At a robot's elbow a levelling crank turns freely on this journal, which also clamps the lower arm to the elbow reducer. Heights are from the arm's flat seat, on the elbow axis: the seat has a 40 mm bore 5 mm deep, in a 112 mm wide recess, and six M10 screws on an 82 mm circle pass on into the reducer. Two 6005 bearings (25 x 47 x 12) occupy 46 to 83 mm with a 13 mm spacer between, held by an M6 end screw and washer; the crank's hub begins at 40 mm with a 41 mm hole. A 20 mm rod passes 73 mm from the axis, centred at 32 mm. On the screw circle, an 8 mm dowel stands 13 mm high at 30° from a screw, and two M8 screws at 90° and 270° and a grease plug at 210° must stay reachable by key. The crank loads it with up to 5.5 kN at rod height. 300 a year.

Two jobs meet here, so the piece is a flange with a stub axle, turned in one from C45 bar. The flange is 110 mm across, which leaves 8 mm beside the passing rod, and 17 mm thick. Its 10 mm deep counterbores sink the M10 heads and leave 7 mm of steel under them.

A 4 mm spigot centres it in the arm. The dowel passes through an 8.5 mm hole, so it does not fight the spigot. Three 8 mm holes let a key through to the two screws and the plug.

A 32 mm neck goes through the crank's hub and ends in the shoulder for the first bearing. The 25 mm axle stops 0.5 mm short of the second bearing's face, so the washer clamps the rings. With 5.5 kN acting 20 mm inside the first bearing's middle, the second takes 4.4 kN, and bending is 4,400 x 25 / 1,534 = 72 MPa, low for this steel. The first bearing then takes 9.9 kN, over its static rating of about 6.6 kN, so it needs checking after such a load.

The model, in OpenSCAD:

```openscad
// Crank journal. Its six screws also hold the lower arm to the J3 reducer's output; a key reaches the arm's own two screws and its grease plug through the small holes.
// The arm's flat seat lies at z = 73 here, so each height is 73 more than one measured from the seat.

$fn = 180;
eps = 0.01;

LEAD_IN = 0.5;
SEAT_PLAY = 0.04;
M6_PITCH = 1;
M10_CLEAR = 11;

function polar(radius, angle) = [radius * cos(angle), radius * sin(angle)];
function circle_of(count, diameter, first = 0) =
    [for (k = [0 : count - 1]) polar(diameter / 2, first + 360 * k / count)];

PIVOT_BEARING_BORE = 25;
PIVOT_BEARING_WIDTH = 12;
J3_DOWEL_D = 8;
J3_DOWEL = polar(41, 30);
DOWEL_CLEAR = 0.5;  // on the diameter, where the dowel passes through the flange, which the spigot centres
J3_DRAIN = polar(41, 210);
CRANK_HUB_BOTTOM = 113;
CRANK_LIP = 6;
DISH_FLOOR = 75;
JOURNAL_D = 110;
JOURNAL_TOP = 90;
JOURNAL_SPIGOT_D = 40;
JOURNAL_SPIGOT = 4;
JOURNAL_SEAT = DISH_FLOOR - 2;
JOURNAL_SCREWS = circle_of(6, 82, 0);
ELBOW_SCREWS = circle_of(2, 82, 90);
JOURNAL_KEY_D = 8;
JOURNAL_KEY_HOLES = concat(ELBOW_SCREWS, [J3_DRAIN]);
SPACER_D = 32;
SPACER_LENGTH = 13;
CRANK_BEARINGS = [CRANK_HUB_BOTTOM + CRANK_LIP,
                  CRANK_HUB_BOTTOM + CRANK_LIP + PIVOT_BEARING_WIDTH + SPACER_LENGTH];
CRANK_WASHER = CRANK_BEARINGS[1] + PIVOT_BEARING_WIDTH;
END_THREAD = 14;

JOURNAL_BOTTOM = JOURNAL_SEAT - JOURNAL_SPIGOT;
JOURNAL_END = CRANK_WASHER - 0.5;
JOURNAL_SCREW_SEAT = JOURNAL_TOP - 10;
JOURNAL_EDGE = 1.5;
SPACER_ROOT = 3;

// Round holes at the spots, from a floor or lower face up through the upper face.
module holes(diameter, spots, start, end) {
    for (spot = spots)
        translate([spot[0], spot[1], start])
            cylinder(d = diameter, h = end - start + eps);
}

// A blind tapped hole down from the mouth; the tap drill goes three pitches further.
module tapped(size, pitch, mouth, depth) {
    holes(size, [[0, 0]], mouth - depth, mouth);
    holes(size - pitch, [[0, 0]], mouth - depth - ceil(3 * pitch), mouth);
}

module journal_body() {
    spigot_r = (JOURNAL_SPIGOT_D - SEAT_PLAY) / 2;
    flange_r = JOURNAL_D / 2;
    spacer_r = SPACER_D / 2;
    bore_r = PIVOT_BEARING_BORE / 2;
    rotate_extrude()
        polygon([
            [0, JOURNAL_BOTTOM],
            [spigot_r - LEAD_IN, JOURNAL_BOTTOM],
            [spigot_r, JOURNAL_BOTTOM + LEAD_IN],
            [spigot_r, JOURNAL_SEAT],
            [flange_r - LEAD_IN, JOURNAL_SEAT],
            [flange_r, JOURNAL_SEAT + LEAD_IN],
            [flange_r, JOURNAL_TOP - JOURNAL_EDGE],
            [flange_r - JOURNAL_EDGE, JOURNAL_TOP],
            [spacer_r + SPACER_ROOT, JOURNAL_TOP],
            [spacer_r, JOURNAL_TOP + SPACER_ROOT],
            [spacer_r, CRANK_BEARINGS[0]],
            [bore_r, CRANK_BEARINGS[0]],
            [bore_r, JOURNAL_END - LEAD_IN],
            [bore_r - LEAD_IN, JOURNAL_END],
            [0, JOURNAL_END]
        ]);
}

difference() {
    journal_body();
    holes(M10_CLEAR, JOURNAL_SCREWS, JOURNAL_SEAT - eps, JOURNAL_TOP);
    holes(18, JOURNAL_SCREWS, JOURNAL_SCREW_SEAT, JOURNAL_TOP);
    holes(JOURNAL_KEY_D, JOURNAL_KEY_HOLES, JOURNAL_SEAT - eps, JOURNAL_TOP);
    holes(J3_DOWEL_D + DOWEL_CLEAR, [J3_DOWEL], JOURNAL_SEAT - eps, JOURNAL_TOP);
    tapped(6, M6_PITCH, JOURNAL_END, END_THREAD);
}
```
